This is the housing of a twin-rack rotary actuator, 12 a year, at up to 0.7 MPa. From the swing axis and the underside: two 104 mm racks with 25 mm seals lie along x at y = ±26.5, z = 21.5, and move up to 14.7 mm from centre. They turn a 39 mm pinion in a 30 x 55 x 13 bearing from z = 36.2 and a 15 x 28 x 7 from z = 2.5. M14 x 1.5 shock absorbers enter from +x at y = ±26.5, z = 16.5, and take 1.6 kN. All air arrives through a plate on the -x end, which feeds both ends of both racks; its far-chamber outlets are at (y, z) = (-36, 40) and (44.5, 12), its four M5 screws at (±46, 26), (0, 15.5) and (0, 33.5), and its 4 mm dowels at (-46, 17) and (46, 35). Below are four M6 screws at (±60, ±9) and 6 mm dowels at (±72, 0). Two cylinder switches must read the rear rack, at y = +26.5. Height is limited to 49.5 mm by a turning flange. A recess in its underside, 106 mm across and 8 mm deep, leaves room for a 76 mm bearing retainer, whose four M4 screws are at (±23.3, ±23.3).

At 12 a year the body is milled from 6061 bar, 167 x 107 x 49 mm, and anodised against seal wear.

The rack bores run in from -x and stop at x = 70, so only one end needs a plate and gasket. The metal left beyond the drill's point, 10 to 16 mm thick, holds the absorbers' threads. Two 9 mm galleries run the full length to carry air to the far chambers. Cross holes join them to the bores; these holes and the galleries' +x ends are plugged.

The pinion's 41 mm room breaks into both bores. There they widen to 26 mm over 32 mm, with ramps, so a seal sliding in never meets a sharp edge.

The upper bearing's seat is 12.8 mm deep for a 13 mm race. The race stands 0.2 mm proud, and a retainer can clamp it. The lower seat is deeper than its bearing, so that race floats. A T-slot in a rear channel leaves at least 6 mm of wall between switch and bore.

CAD program (CadQuery, mm):

```python
"""Rotary body."""

import math
import cadquery as cq

PITCH = {1.6: 0.35, 2.5: 0.45, 4: 0.7, 5: 0.8, 6: 1, 8: 1.25}
TAP_DRILL = {1.6: 1.25, 2.5: 2.05, 4: 3.3, 5: 4.2, 6: 5, 8: 6.8}
DRILL_POINT = 118
LEAD_IN = 0.3
PORT = 5
PLUG_THREAD = 6
PRESS = 0.02
DOWEL = (6, 16)
DOWEL_DEPTH = 8
SMALL_DOWEL, SMALL_DOWEL_DEPTH = (4, 10), 5  # into a reamed hole
T_MOUTH, T_WIDTH, T_LIP, T_DEPTH = 5.2, 6.5, 1.1, 4  # the slot for T-slot cylinder switches
BODY_X0, BODY_X1, BODY_W, BODY_H = -78, 89, 107, 49
BODY_SCREWS = [(x, y) for x in (-60, 60) for y in (-9, 9)]  # M6
BODY_THREAD, BODY_DOWELS = 14, [(-72, 0), (72, 0)]
SWITCH_CHANNEL, T_ENTRY_X, T_ENTRY_D = (80, 8, 4), 36, 7  # in the rear face, with a T-slot for the swing's two switches in its floor
CHANNEL_EDGE = 0.3  # the channel's rim is broken; the outside edges are drawn sharp, and are to be broken as much
RACK_BORE, RACK_Y, RACK_Z = 25, 26.5, 21.5
RACK_BORE_DRILL, RACK_BORE_END, RACK_DRILL_END, RACK_BORE_LEAD = 24.5, 70, 73, 0.8
WINDOW_D, WINDOW_X, WINDOW_RAMP = 26, 16, 2.5  # the bores are wider than a seal's lip where the pinion's room opens into them
GEAR_ROOM_D, GEAR_ROOM_Z, VENT_D = 41, 10.5, 21
UPPER_BEARING, UPPER_BEARING_Z = (30, 55, 13), 36.2  # 6006, ISO 15; it stands proud, so the retainer grips it
LOWER_BEARING = (15, 28, 7)
LOWER_SEAT_Z = 2
SEAT_LEAD = 0.5
GALLERY_D, GALLERIES = 9, [(-36, 40), (44.5, 12)]  # y, z of the passages to the far chambers
GALLERY_PLUG = 10
GALLERY_THREAD = 10
LINK_X = 71
LINK_OFFSET = 8
LINK_DEPTH = 22
ABSORBER = 14
ABSORBER_Z = RACK_Z - 5  # 5 mm below the racks' axes
END_SCREWS = [(-46, 26), (46, 26), (0, 15.5), (0, 33.5)]  # M5
END_THREAD = 11
END_DOWELS = [(-46, 17), (46, 35)]
RETAINER_SCREW_R = 33
RETAINER_THREAD = 9


def facing(direction, points, tool):
    """The tool at each place on a face that looks along direction."""
    places = [cq.Location(cq.Plane(p, normal=direction)) for p in points]
    return cq.Workplane().newObject([tool.val().moved(place) for place in places])


def circle_of(radius, count, start=0):
    return [(radius * math.cos(a), radius * math.sin(a)) for a in (math.radians(start + 360 * k / count) for k in range(count))]


def point_length(d):
    return d / 2 / math.tan(math.radians(DRILL_POINT / 2))


def tap_drill_depth(size, thread):
    return thread + 2 * PITCH[size]


def turned(profile):
    """A body of revolution about z through (diameter, z)."""
    return cq.Workplane("XZ").polyline([(d / 2, z) for d, z in profile]).close().revolve(360, (0, 0, 0), (0, 1, 0))


def bore(*steps, lead=LEAD_IN, pointed=False):
    """A hole down from the origin in steps (diameter, depth), widest first, with its lead-in."""
    profile = [(0, 0), (steps[0][0] + 2 * lead, 0)]
    top = lead
    for d, depth in steps:
        profile += [(d, -top), (d, -depth)]
        top = depth
    tip = point_length(steps[-1][0]) if pointed else 0
    return turned([*profile, (0, -top - tip)])


def tapped(size, thread, drill_depth=None):
    return bore((size, thread), (TAP_DRILL[size], drill_depth or tap_drill_depth(size, thread)), pointed=True)


def dowel_hole(d, depth, fit=-PRESS):
    """Reamed to depth, in a hole drilled a little deeper."""
    return bore((d + fit, depth), (d - 0.2, depth + 0.8), pointed=True)


def t_slot(face, middle):
    """Corners (height, across) of a switch's T-slot in a face at that height."""
    half = [(0, T_MOUTH / 2), (T_LIP, T_MOUTH / 2), (T_LIP, T_WIDTH / 2), (T_DEPTH, T_WIDTH / 2)]
    return [(face - depth, middle + way * across) for way in (1, -1) for depth, across in half[::way]]


LINKS = [((LINK_X, -RACK_Y - LINK_OFFSET, BODY_H), (0, 0, 1)), ((LINK_X, BODY_W / 2, RACK_Z - LINK_OFFSET), (0, 1, 0))]
RETAINER_SCREWS = circle_of(RETAINER_SCREW_R, 4, 45)
ABSORBER_HOLES = [(BODY_X1, y, ABSORBER_Z) for y in (-RACK_Y, RACK_Y)]
WINDOW = [(RACK_BORE, -WINDOW_X - WINDOW_RAMP), (WINDOW_D, -WINDOW_X), (WINDOW_D, WINDOW_X), (RACK_BORE, WINDOW_X + WINDOW_RAMP)]
T_SLOT_Y = BODY_W / 2 - SWITCH_CHANNEL[2]

length = BODY_X1 - BODY_X0
body = cq.Workplane("XY", origin=(BODY_X0, 0, 0)).box(length, BODY_W, BODY_H, centered=(False, True, False))

# bearing seats and the pinion's room
body = body.cut(
    turned(
        [
            (0, BODY_H),
            (UPPER_BEARING[1] + 2 * SEAT_LEAD, BODY_H),
            (UPPER_BEARING[1], BODY_H - SEAT_LEAD),
            (UPPER_BEARING[1], UPPER_BEARING_Z),
            (GEAR_ROOM_D, UPPER_BEARING_Z),
            (GEAR_ROOM_D, GEAR_ROOM_Z),
            (LOWER_BEARING[1] + 2 * SEAT_LEAD, GEAR_ROOM_Z),
            (LOWER_BEARING[1], GEAR_ROOM_Z - SEAT_LEAD),
            (LOWER_BEARING[1], LOWER_SEAT_Z),
            (VENT_D, LOWER_SEAT_Z),
            (VENT_D, LEAD_IN),
            (VENT_D + 2 * LEAD_IN, 0),
            (0, 0),
        ]
    )
)

# rack bores
rack_bore = bore(
    (RACK_BORE, RACK_BORE_END - BODY_X0),
    (RACK_BORE_DRILL, RACK_DRILL_END - BODY_X0),
    lead=RACK_BORE_LEAD,
    pointed=True,
)
window = turned([(0, WINDOW[0][1]), *WINDOW, (0, WINDOW[-1][1])])
gallery = bore((GALLERY_PLUG, GALLERY_THREAD), (GALLERY_D, length))
body = (
    body.cut(facing((-1, 0, 0), [(BODY_X0, y, RACK_Z) for y in (-RACK_Y, RACK_Y)], rack_bore))
    .cut(facing((1, 0, 0), [(0, y, RACK_Z) for y in (-RACK_Y, RACK_Y)], window))
    .cut(facing((1, 0, 0), ABSORBER_HOLES, bore((ABSORBER, BODY_X1 - RACK_DRILL_END))))
    .cut(facing((1, 0, 0), [(BODY_X1, y, z) for y, z in GALLERIES], gallery))
)
for at, direction in LINKS:
    body = body.cut(facing(direction, [at], tapped(PORT, PLUG_THREAD, LINK_DEPTH)))

body = (
    body.cut(facing((-1, 0, 0), [(BODY_X0, y, z) for y, z in END_SCREWS], tapped(5, END_THREAD)))
    .cut(facing((-1, 0, 0), [(BODY_X0, y, z) for y, z in END_DOWELS], dowel_hole(SMALL_DOWEL[0], SMALL_DOWEL_DEPTH)))
    .cut(facing((0, 0, 1), [(x, y, BODY_H) for x, y in RETAINER_SCREWS], tapped(4, RETAINER_THREAD)))
    .cut(facing((0, 0, -1), [(x, y, 0) for x, y in BODY_SCREWS], tapped(6, BODY_THREAD)))
    .cut(facing((0, 0, -1), [(x, y, 0) for x, y in BODY_DOWELS], dowel_hole(DOWEL[0], DOWEL_DEPTH)))
)

# switch channel and the T-slot in its floor
channel = cq.Workplane("XZ", origin=(0, BODY_W / 2, RACK_Z)).slot2D(*SWITCH_CHANNEL[:2]).extrude(SWITCH_CHANNEL[2])
rim = cq.selectors.BoxSelector(
    (-SWITCH_CHANNEL[0] / 2 - 1, BODY_W / 2 - 0.1, RACK_Z - SWITCH_CHANNEL[1] / 2 - 1),
    (SWITCH_CHANNEL[0] / 2 + 1, BODY_W / 2 + 0.1, RACK_Z + SWITCH_CHANNEL[1] / 2 + 1),
)
body = body.cut(channel).edges(rim).chamfer(CHANNEL_EDGE)

slot = cq.Workplane("YZ").polyline(t_slot(T_SLOT_Y, RACK_Z)).close().extrude(T_ENTRY_X, both=True)
entries = (
    cq.Workplane("XZ", origin=(0, T_SLOT_Y, RACK_Z))
    .pushPoints([(-T_ENTRY_X, 0), (T_ENTRY_X, 0)])
    .circle(T_ENTRY_D / 2)
    .extrude(T_DEPTH)
)
body = body.cut(slot).cut(entries)

result = body
```
